Dust must not enter a motor's cable outlet where two round cables leave a plastic hood. The hood is screwed against the motor's flat side and presses this part between its outer wall and the motor.

- Space between motor and hood wall once screwed down: 10.4 mm.
- The hood's end wall is 1.8 mm thick, with a notch 21 mm wide, open toward the motor. Behind it is a space 26.4 wide and 1.5 high.
- Cables: 6.5 and 5.5 mm, centres 9.2 mm apart and 4.9 mm from the motor's side.
- The part may not be pulled out through the notch.
- Workshop dust, traces of oil and grease, 10 to 60 °C.
- It may stand up to 2 mm out of the hood.
- 1,000 pieces a year.

Oil and grease point to NBR, pressed in a closed mould with two pins for the cable holes.

The body is 11.9 mm long for a 10.4 mm space, so screwing on the hood squeezes it by 1.5 mm, or 13%. Most of that excess, 1.2 mm, is on the motor's side.

A body 21 mm wide fills the notch. Behind it a flange of 25.6 × 1.5 mm fits the space under the end wall and is too wide to pull through.

The holes are 5.7 and 4.7 mm, each 0.8 mm under its cable, so they seal by their own stretch. Round each hole a collar with 1.2 mm more radius than the cable runs on 0.7 mm beyond the hood, which lengthens the grip. The collars stay 0.8 mm apart.

The part in OpenSCAD (millimetres):

```openscad
// Grommet. The hood's outer wall squeezes it against the motor, and it seals round both cables.

$fn = 96;

BAY_OUT = 12.2;  // from the motor's side
HOOD_WALL = 1.8;
GROMMET_W = 21;
GROMMET_FLANGE_W = 25.6;
GROMMET_FLANGE_T = 1.5;
GROMMET_PROUD = 0.7;
GROMMET_SQUEEZE = [1.2, 0.3];  // by the motor's side and by the hood's wall: 13% together
GROMMET_GRIP = 0.8;  // off the diameter of each cable
MOTOR_CABLE_D = 6.5;
ENCODER_CABLE_D = 5.5;
CABLE_X = 4.9;  // from the motor's side
CABLE_Y = 4.6;  // from its middle
CABLES = [[CABLE_Y, MOTOR_CABLE_D], [-CABLE_Y, ENCODER_CABLE_D]];

length = BAY_OUT - HOOD_WALL + GROMMET_SQUEEZE[0] + GROMMET_SQUEEZE[1];
height = GROMMET_FLANGE_T + HOOD_WALL + GROMMET_PROUD;
eps = 0.01;

module block(width, thickness) {
    translate([-GROMMET_SQUEEZE[0], -width / 2, 0])
        cube([length, width, thickness]);
}

module grommet() {
    difference() {
        union() {
            block(GROMMET_FLANGE_W, GROMMET_FLANGE_T);
            block(GROMMET_W, GROMMET_FLANGE_T + HOOD_WALL);
            for (c = CABLES)
                translate([CABLE_X, c[0], 0])
                    cylinder(r = c[1] / 2 + 1.2, h = height);
        }
        for (c = CABLES)
            translate([CABLE_X, c[0], -eps])
                cylinder(d = c[1] - GROMMET_GRIP, h = height + 2 * eps);
    }
}

grommet();
```
